In the drive gearbox of a pallet stacker, this gear takes the motor's torque from a 17-tooth pinion of module 2 and 20° pressure angle, 85 mm away, and passes it to an upright shaft. Measured up from the face of the shaft's upper bearing, the pinion's teeth reach from 9.75 to 33.75 mm, and the 25 mm shaft, with a seat for an 8 × 7 × 25 key, ends at 29.75, where an M20 nut follows. The motor gives 11.5 N m, but its 32 N m brake is the worst load; the gear runs in oil inside a wall of 145 mm bore, and 300 are made a year.

The centre distance settles the teeth: 2 × 85 / 2 − 17 = 68, a 4:1 step with a tip diameter of 140 mm. That leaves at least 2.5 mm to the wall.

Braking puts 32 × 4 = 128 N m on the gear, or 1.9 kN at the pitch circle. Over a 20 mm face that bends the teeth by roughly 110 MPa, which 42CrMo4 carries easily. The face is 4 mm narrower than the pinion's, so the mesh stays full if the heights vary a little.

A 36 mm hub, 11.75 long, stands on the bearing's inner ring and sets the gear's height without a loose spacer. The top face ends 2 mm above the shaft's shoulder, so the nut clamps the gear and not the shaft. The key sees 10 kN on 3 × 17 mm, about 200 MPa.

The blank is turned, the keyway cut, and the teeth hobbed 0.2 mm thin for backlash.

The model, in build123d:

```python
"""Spur gear. z = 0 is the lower face of its teeth, 11.75 mm above the bearing's face."""

from math import acos, cos, degrees, pi, radians, sin, tan
from build123d import *

UP = (0, 0, 1)
SIDES = (-1, 1)
CUT = Mode.SUBTRACT
LEAD_IN = 0.5


def polar(radius, angle):
    return radius * cos(radians(angle)), radius * sin(radians(angle))


def span(width, middle=0):
    return middle - width / 2, middle + width / 2


def sleeve(bore, outside, z0, z1, edge=LEAD_IN):
    return [(d, z, edge) if edge else (d, z) for d, z in ((bore, z0), (outside, z0), (outside, z1), (bore, z1))]


SPUR_MODULE, SPUR_TEETH, SPUR_Z = 2, (17, 68), (260, 280)
BACKLASH = 0.2
SPUR_GEAR = [(25, -11.75, LEAD_IN), (36, -11.75, LEAD_IN), (36, 0), (140, 0, LEAD_IN), (140, 20, LEAD_IN), (25, 20, LEAD_IN)]


def outline(points, plane=Plane.XY):
    """A sketch through corners (u, v) or (u, v, radius)."""
    spots, ends = [Vector(p[:2]) for p in points], []
    for k, p in enumerate(spots):
        radius = points[k][2] if len(points[k]) > 2 else 0
        back, on = (spots[k - 1] - p).normalized(), (spots[(k + 1) % len(spots)] - p).normalized()
        half = radians(back.get_angle(on)) / 2
        ends.append((p + back * radius / tan(half), p + (back + on).normalized() * (radius / sin(half) - radius), p + on * radius / tan(half)) if radius else (p,))
    with BuildSketch(plane) as sketch:
        with BuildLine():
            for k, corner in enumerate(ends):
                Line(ends[k - 1][-1], corner[0])
                if len(corner) > 1:
                    ThreePointArc(*corner)
        make_face()
    return sketch.sketch


def window(u, v, radius=0, plane=Plane.XY):
    """A rectangular sketch between two spans."""
    return outline([(u[0], v[0], radius), (u[1], v[0], radius), (u[1], v[1], radius), (u[0], v[1], radius)], plane)


def pad(sketch, depth, way=UP, mode=Mode.ADD):
    extrude(sketch, depth, dir=way, mode=mode)


def block(x, y, z, radius=0, mode=Mode.ADD):
    pad(window(x, y, radius, Plane.XY.offset(z[0])), z[1] - z[0], UP, mode)


def holes(diameter, spots, plane=Plane.XY, depth=None):
    """Holes square to a plane: right through, or depth deep behind it (in front of it, if negative)."""
    with Locations(*[plane.location * Pos(u, v, -(depth or 0) / 2) for u, v in spots]):
        Cylinder(diameter / 2, abs(depth or 5000), mode=CUT)


def chamfered(profile):
    """A turned profile of (diameter, z) or (diameter, z, chamfer) as plain (radius, z) corners."""
    spots, plain = [Vector(p[0] / 2, p[1]) for p in profile], []
    for k, p in enumerate(spots):
        neighbours = (spots[k - 1], spots[(k + 1) % len(spots)])
        plain += [p + (n - p).normalized() * profile[k][2] for n in neighbours] if len(profile[k]) > 2 else [p]
    return [(p.X, p.Y) for p in plain]


def turned(profile, mode=Mode.ADD):
    revolve(outline(chamfered(profile), Plane.XZ), Axis.Z, mode=mode)


def flank(module, teeth, shift=0, below=0):
    """One involute flank from root to tip, as (radius, degrees off the middle of the tooth)."""
    pressure, pitch = radians(20), module * teeth / 2
    base, root, tip = pitch * cos(pressure), pitch + (shift - 1.25) * module - below, pitch + (shift + 1) * module
    half = (module * (pi / 2 + 2 * shift * tan(pressure)) - BACKLASH) / (2 * pitch) + tan(pressure) - pressure
    radii = [max(base, root) + (tip - max(base, root)) * k for k in (0, 0.15, 0.4, 0.7, 1)]
    curve = [(r, degrees(half - tan(acos(base / r)) + acos(base / r))) for r in radii]
    return (root, curve[0][1]), curve


def gear_outline(module, teeth):
    (root, wide), curve = flank(module, teeth)
    with BuildSketch() as gear:
        with BuildLine():
            for middle in (360 * k / teeth for k in range(teeth)):
                for s in SIDES:
                    Spline(*[polar(r, middle + s * a) for r, a in curve])
                    if curve[0][0] > root:
                        Line(polar(root, middle + s * wide), polar(curve[0][0], middle + s * wide))
                CenterArc((0, 0), curve[-1][0], middle - curve[-1][1], 2 * curve[-1][1])
                CenterArc((0, 0), root, middle + wide, 360 / teeth - 2 * wide)
        make_face()
    return gear.sketch


def cut_teeth(module, teeth, z0, z1):
    """Replaces the rim of a turned blank by teeth."""
    with BuildPart() as rim:
        pad(Pos(0, 0, z0) * gear_outline(module, teeth), z1 - z0)
        holes(module * (teeth - 2.8), [(0, 0)])
    turned(sleeve(module * (teeth - 2.7), module * (teeth + 3), z0, z1, 0), CUT)
    add(rim.part)


def keyway(bore, width, depth):
    """DIN 6885 keyway through a hub, toward +x."""
    block((0, bore / 2 + depth), span(width), span(400), mode=CUT)


with BuildPart() as gear:
    turned(SPUR_GEAR)
    keyway(25, 8, 3.3)
    cut_teeth(SPUR_MODULE, SPUR_TEETH[1], 0, SPUR_Z[1] - SPUR_Z[0])

result = gear.part
```
